An 8 mm cable loom in a car's cabin comes up the face of a steel plate and bends over its upper edge, and this part must keep it from chafing and rattling there. The plate is 1.2 mm sheet, its edge turned away from the loom round a 2 mm outside radius into a rim 3.3 mm deep that ends in a raw edge. The loom crosses at a slant and takes up about 10.5 mm of the edge; 25 mm of straight edge is free, and the plate stands 12 mm off the panel behind it, a gap the loom shares; 50,000 are needed a year.

Chafing starts at the raw edge of the rim and rattle at the plate's face, so one soft piece covers both. It is self-adhesive foam cut on a steel-rule die: a plain rectangle about 28 x 22 mm, folded over the rim by hand.

At 2 mm thick it leaves 10 mm of the 12 mm gap for the 8 mm loom. Its 22 mm length fits the free edge and leaves more than 5 mm each side of the loom, where it crosses the edge, for wander.

The fold follows the rim's 2 mm radius and carries on to half a turn. On the loom's side an 18 mm flap is stuck to the plate, which gives close to 18 × 22 = 396 mm² of adhesive. On the other side the foam runs 1 mm past the half turn, which is enough to cover the raw edge.

The model, in OpenSCAD:

```openscad
// Edge pad. Foam folded over the rim; the origin is the centre of the rim's bend.

$fn = 96;

SHEET = 1.2;
BEND_R = 0.8;
FOLD = SHEET + BEND_R;
FOAM = 2;
WRAP_L = 22;
WRAP_OUT = 18;
WRAP_IN = 1;

r = FOLD + FOAM;

// Points of a half circle about the origin, from angle a0 to a1
function arc(radius, a0, a1, n = $fn / 2) =
    [for (i = [0 : n])
        let (a = a0 + (a1 - a0) * i / n)
        radius * [cos(a), sin(a)]];

module profile() {
    polygon(concat(
        [[-r, -WRAP_IN]],
        arc(r, 180, 0),
        [[r, -WRAP_OUT], [FOLD, -WRAP_OUT]],
        arc(FOLD, 0, 180),
        [[-FOLD, -WRAP_IN]]
    ));
}

module pad() {
    translate([0, WRAP_L, 0])
        rotate([90, 0, 0])
            linear_extrude(height = WRAP_L)
                profile();
}

pad();
```
